The rim of a saw blade's guard, behind the top split, has to cover a 508 mm blade and catch the slurry it throws back. Use the blade's axis as datum, 231 mm above the floor. The guard's side sheets are 84 mm apart inside. The split lies 83.5° up from the forward horizontal, and a hinge bracket with a 58 mm long flat base sits just behind it. The piece also carries a water manifold with a 40 × 60 mm flat base, lets two 12.7 mm water tubes in, 22 mm either side of the middle, and holds a rubber flap at its rear end, about 100 mm above the floor. A handle on it lifts the guard with 200 N. 150 a year.

Bracket and manifold need flat seats, while the blade calls for a curve, so the band alternates. It starts with about 61 mm of flat behind the split, for the hinge. A 39.5° arc follows, at 282 mm inside radius, 28 mm clear of the blade. Then a straight run of 356 mm slopes down to the rear and seats the manifold. A last bend turns the end 76 mm down, nearly upright, to hold the flap.

It is 3 mm S235, 84 mm wide, laser-cut flat, rolled and folded, then welded between the sides, which stiffen it under the handle. The radius is over 90 times the thickness, so it rolls easily. The two tube holes are 18 mm, which leaves the hoses room to enter at a slant.

The part in CadQuery (millimetres):

```python
"""Rear guard band."""

from math import cos, radians, sin
import cadquery as cq

SIDES = (-1, 1)


def polar(r, angle, start=(0, 0)):
    return start[0] + r * cos(radians(angle)), start[1] + r * sin(radians(angle))


SHEET = 3
SHEET_R = 3.5
CLEAR = {6: 6.6, 8: 9, 10: 11, 12: 13.5, 14: 15.5}
GUARD_R, GUARD_W, SPLIT, FLAT, BACK_TANGENT, FLAP_LEAN = 285, 90, 83.5, 12.5, 135.5, 10
KNEE = polar(356, BACK_TANGENT + 90, polar(GUARD_R, BACK_TANGENT))
HEEL = polar(76, FLAP_LEAN - 90, KNEE)
SPLIT_TOP = polar(GUARD_R / cos(radians(FLAT)), SPLIT)
HINGE_BOLTS = [(14, -17), (14, 17), (40, 0)]
HANDLE_AT = 116.5
MANIFOLD_BOLTS = [(-11, -22), (-11, 22)]
SPRAY_Y = 22
FLAP_BOLT = 25
FLAP_SPAN = 40


def on_band(angle, along=0):
    """A workplane on the guard's rim: x runs forward along it, z outward."""
    x, z = polar(along, angle - 90, polar(GUARD_R, angle))
    fore, out = polar(1, angle - 90), polar(1, angle)
    return cq.Workplane(cq.Plane((x, 0, z), (fore[0], 0, fore[1]), (out[0], 0, out[1])))


HINGE_AT = on_band(SPLIT + FLAT)
MANIFOLD_AT = on_band(BACK_TANGENT, -55)
FLAP_AT = cq.Workplane(
    cq.Plane((HEEL[0], 0, HEEL[1]), (0, 1, 0), (cos(radians(FLAP_LEAN)), 0, sin(radians(FLAP_LEAN))))
)
SPRAY_AT = on_band(HANDLE_AT)

# The sheet's section, with the knee still sharp
FRONT_TANGENT = SPLIT + FLAT
MID = (FRONT_TANGENT + BACK_TANGENT) / 2
INNER_R = GUARD_R - SHEET
FRONT = polar(2, FRONT_TANGENT + 90, SPLIT_TOP)
KNEE_BEND = 180 + FLAP_LEAN - BACK_TANGENT
KNEE_IN = polar(SHEET / cos(radians(KNEE_BEND / 2)), FLAP_LEAN - KNEE_BEND / 2, KNEE)

band = (
    cq.Workplane("XZ")
    .moveTo(*FRONT)
    .lineTo(*polar(GUARD_R, FRONT_TANGENT))
    .threePointArc(polar(GUARD_R, MID), polar(GUARD_R, BACK_TANGENT))
    .lineTo(*KNEE)
    .lineTo(*HEEL)
    .lineTo(*polar(SHEET, FLAP_LEAN, HEEL))
    .lineTo(*KNEE_IN)
    .lineTo(*polar(INNER_R, BACK_TANGENT))
    .threePointArc(polar(INNER_R, MID), polar(INNER_R, FRONT_TANGENT))
    .lineTo(*polar(-SHEET, FRONT_TANGENT, FRONT))
    .close()
    .extrude(GUARD_W / 2 - SHEET, both=True)
)

# Bend the knee
for (x, z), r in ((KNEE, SHEET_R + SHEET), (KNEE_IN, SHEET_R)):
    band = band.edges("|Y").edges(cq.selectors.NearestToPointSelector((x, 0, z))).fillet(r)

# Holes through the band
for d, place, centres in ((CLEAR[8], HINGE_AT, HINGE_BOLTS), (CLEAR[6], MANIFOLD_AT, MANIFOLD_BOLTS),
                          (18, SPRAY_AT, [(0, s * SPRAY_Y) for s in SIDES])):
    band = band.cut(place.pushPoints(centres).circle(d / 2).extrude(-2 * SHEET))

# Holes for the flap's bolts, through the band's turned-down end
band = band.cut(
    FLAP_AT.pushPoints([(s * FLAP_SPAN / 2, FLAP_BOLT) for s in SIDES])
    .circle(CLEAR[6] / 2)
    .extrude(SHEET)
)

result = band
```
